- Job: carry a hand ring along the forearm of an elbow exoskeleton, adjustable to the patient's forearm length.
- Datum: an M4 bolt on the centre line of a 20 mm wide forearm plate, 121 mm from the elbow. The rail lies flat against that plate, which ends 13 mm past the bolt.
- Two more M4 screws on the same line, 25 and 41 mm nearer the elbow, also hold a cuff. They need some adjustment along the line. The cuff is 42 mm long, centred on them, and its two ribs, 20.4 mm apart, straddle rail and plate.
- Beyond the datum the rail runs 6.5° towards the thumb.
- Hand ring: clamped by two M4 screws 22 mm apart, with a 4 mm wide key between them. The farther screw must reach at least 185 mm past the datum.
- Load: 10 N at the hand in daily use, 36 N at peak, in the plane of the rail but 62 mm to its side, and 173 mm past the datum. The hand's drive also twists the rail about its length, with 1.1 N m daily and 6.3 N m at peak.
- Sweat, clothing; clamped and released often. 20 a year.

The push lies in the rail's own plane, where even a thin strip is strong: 36 N at 173 mm is 6.2 N m, and even the slotted 20 × 3 mm root sees at most 32 MPa. Twist matters more. Taking the two strips beside the slot alone, it reaches about 3° daily and 12° at the drive's peak alone. If the 36 N push peaks with it, its 62 mm offset adds 2.2 N m, and the twist grows to about 16°. The shear is then about 140 MPa, half of what makes 7075-T6 yield. I accept that to save weight.

A flat profile with slots is a laser job and needs no tooling. I choose 7075-T6 because its hard surface resists denting under washers that are clamped again and again. Bare, it pits in sweat, so the rail is anodised about 15 µm thick and sealed, which narrows the slots by less than 0.02 mm. Square laser-cut edges catch clothing, and the coat is weak on them, so all edges, the slots' too, are first broken by 0.3 mm, by hand at 20 a year.

One slot, 4.5 mm wide and 203 mm between its end centres, starts at the datum bolt and carries the ring's screws and key anywhere along it beyond the plate's end. The root narrows to 20 mm to match the plate, and is cut at 6.5° to the rest, so no bend is needed. Its own slot, 32 mm between centres, gives the two cuff screws 16 mm of adjustment, but the cuff can't use it all: towards the hand its ribs meet the rail's 29 mm wide part after 0.6 mm. That leaves about 6 mm, towards the elbow.

The part in FreeCAD (millimetres):

```python
"""Rail."""

import FreeCAD as App
import Part
from FreeCAD import Vector

PLATE = 3
SLOT = 4.5  # for M4
LINK_W = 20
CUFF_W = 42
FOREARM_CUFF_X = 88
RAIL_AT, RAIL_ANGLE = 121, 6.5  # beyond the datum bolt the rail runs toward the thumb
RAIL_W, RAIL_FROM, RAIL_TO, RAIL_SLOT_TO, RAIL_ROOT = 29, -10, 214.5, 203, (57, 74)
EDGE_BREAK = 0.3  # on all laser-cut edges, before anodising


def rounded_plate(x0, x1, width, radius):
    box = Part.makeBox(x1 - x0, width, PLATE, Vector(x0, -width / 2, 0))
    corners = [e for e in box.Edges if abs(e.CenterOfMass.z - PLATE / 2) < 0.01]
    return box.makeFillet(radius, corners)


def slot(x0, x1):
    """A slot through the plate, its end centres at x0 and x1."""
    r = SLOT / 2
    a, b = Vector(x0, -r, 0), Vector(x1, -r, 0)
    c, d = Vector(x1, r, 0), Vector(x0, r, 0)
    wire = Part.Wire([
        Part.LineSegment(a, b).toShape(),
        Part.Arc(b, Vector(x1 + r, 0, 0), c).toShape(),
        Part.LineSegment(c, d).toShape(),
        Part.Arc(d, Vector(x0 - r, 0, 0), a).toShape(),
    ])
    return Part.Face(wire).extrude(Vector(0, 0, PLATE))


def turned(shape):
    return shape.rotated(Vector(0, 0, 0), Vector(0, 0, 1), -RAIL_ANGLE)


rail = rounded_plate(RAIL_FROM, RAIL_TO, RAIL_W, 2)
root = turned(rounded_plate(RAIL_ROOT[0] - RAIL_AT, 0, LINK_W, 2))  # the root lies under the forearm plate's tail
slab = rail.fuse(root).removeSplitter()
slab = slab.cut(slot(0, RAIL_SLOT_TO))
slab = slab.cut(turned(slot(RAIL_ROOT[1] - RAIL_AT, FOREARM_CUFF_X + CUFF_W / 2 - 3 - RAIL_AT)))

rims = [e for e in slab.Edges if abs(e.CenterOfMass.z - PLATE / 2) > PLATE / 4]
result = slab.makeChamfer(EDGE_BREAK, rims)  # so that clothing doesn't catch
Part.show(result)
```
